Outside each side of a rotary tray's rim there is room for one more row of toolholders. This part carries that row. Datum: the rim's outer face and its top edge.

- Four plastic inserts, each 74 mm along the row and 103 mm across it. They snap into an opening 80 mm wide, with hooks that catch 2.5 mm below the surface they stand on. They sit 74.2 mm apart, centre to centre, and their round sockets, up to 54.1 mm wide at that surface, hang through the opening.
- That surface is 2 mm above the rim's top.
- Two steel straps stand out from the rim, 162.5 mm either side of the middle. They are 3 mm thick and 25 mm high, with top edges level with the rim. They run straight for 94 mm, then curve away from the row, and reach 103 mm out. The part is welded to them and to the rim.
- Load: 107 N spread along the row.
- The rim face is 340 mm from the turning axis. Nothing may pass a radius of 550 mm.
- Painted after welding; 4,000 a year.

An 80 mm opening in a part 110 mm wide leaves only 15 mm of sheet on each side. As a flat 2 mm strip spanning 322 mm, one side would sag 11 mm under its half of the load. Folding both edges down 25 mm cures this: the flange alone sees about 10 MPa. The part is therefore a channel in 2 mm S235, laser-cut and folded with one 2 mm inside radius.

The inner flange lies against the rim for welding. It is 322 mm long and fits exactly between the straps, so the part spaces them. The top is longer, 335 mm, and its ears lie on the straps' upper edges. A 4 mm hole in each ear shows whether the strap is in place.

The slot is 280 mm long, enough for the sockets of four inserts, which take up 3 × 74.2 + 54.1 = 277 mm. The outer corners stay within a radius of 478 mm.

The part in OpenSCAD (millimetres):

```openscad
// Outer carrier. Slotted channel, flanges down; the underside of its web is z = 0, level with the rim's top.
// The origin is midway along and across the part; the rim's outer face is at y = 55.

$fn = 96;
eps = 0.01;

STRAP_T = 3;
STRAP_X = 162.5;
SHEET = 2;
BEND_R = 2;
CORNER_R = 2;
SLOT_W = 80;
SLOT_L = 280;
CARRIER_L = 2 * STRAP_X - STRAP_T;  // its inner flange spaces the straps
CARRIER_W = 110;
CARRIER_H = 25;
EARS_L = 335;  // each ear lies on a strap, with a sight hole over it
EAR_W = 94;
SIGHT_D = 4;

module rounded_rectangle(length, width, r) {
    offset(r = r) square([length - 2 * r, width - 2 * r], center = true);
}

// The carrier's outline with its openings; the blank, if width is the unfolded one.
module carrier_plan(width) {
    difference() {
        union() {
            rounded_rectangle(CARRIER_L, width, CORNER_R);
            rounded_rectangle(EARS_L, EAR_W, CORNER_R);
        }
        rounded_rectangle(SLOT_L, SLOT_W, CORNER_R);
        for (x = [-STRAP_X, STRAP_X])
            translate([x, 0]) circle(d = SIGHT_D);
    }
}

// A rectangle from bottom to top, with its two top corners rounded.
module arch(width, bottom, top, r) {
    hull() {
        for (x = [-1, 1])
            translate([x * (width / 2 - r), top - r]) circle(r);
        translate([-width / 2, bottom]) square([width, top - r - bottom]);
    }
}

module section() {
    difference() {
        arch(CARRIER_W, SHEET - CARRIER_H, SHEET, BEND_R + SHEET);
        arch(CARRIER_W - 2 * SHEET, -CARRIER_H, 0, BEND_R);
    }
}

// Rounds the lower corner of the flanges at the +x end.
module flange_corner() {
    translate([CARRIER_L / 2 - CORNER_R, 0, SHEET - CARRIER_H + CORNER_R])
        rotate([90, 0, 0])
            linear_extrude(CARRIER_W + 2, center = true)
                difference() {
                    translate([0, -CORNER_R - eps]) square(CORNER_R + eps);
                    circle(CORNER_R);
                }
}

difference() {
    intersection() {
        rotate([90, 0, 90])
            linear_extrude(EARS_L + 2, center = true) section();
        linear_extrude(2 * CARRIER_H, center = true)
            carrier_plan(CARRIER_W + 2 * CARRIER_H);
    }
    flange_corner();
    mirror([1, 0, 0]) flange_corner();
}
```
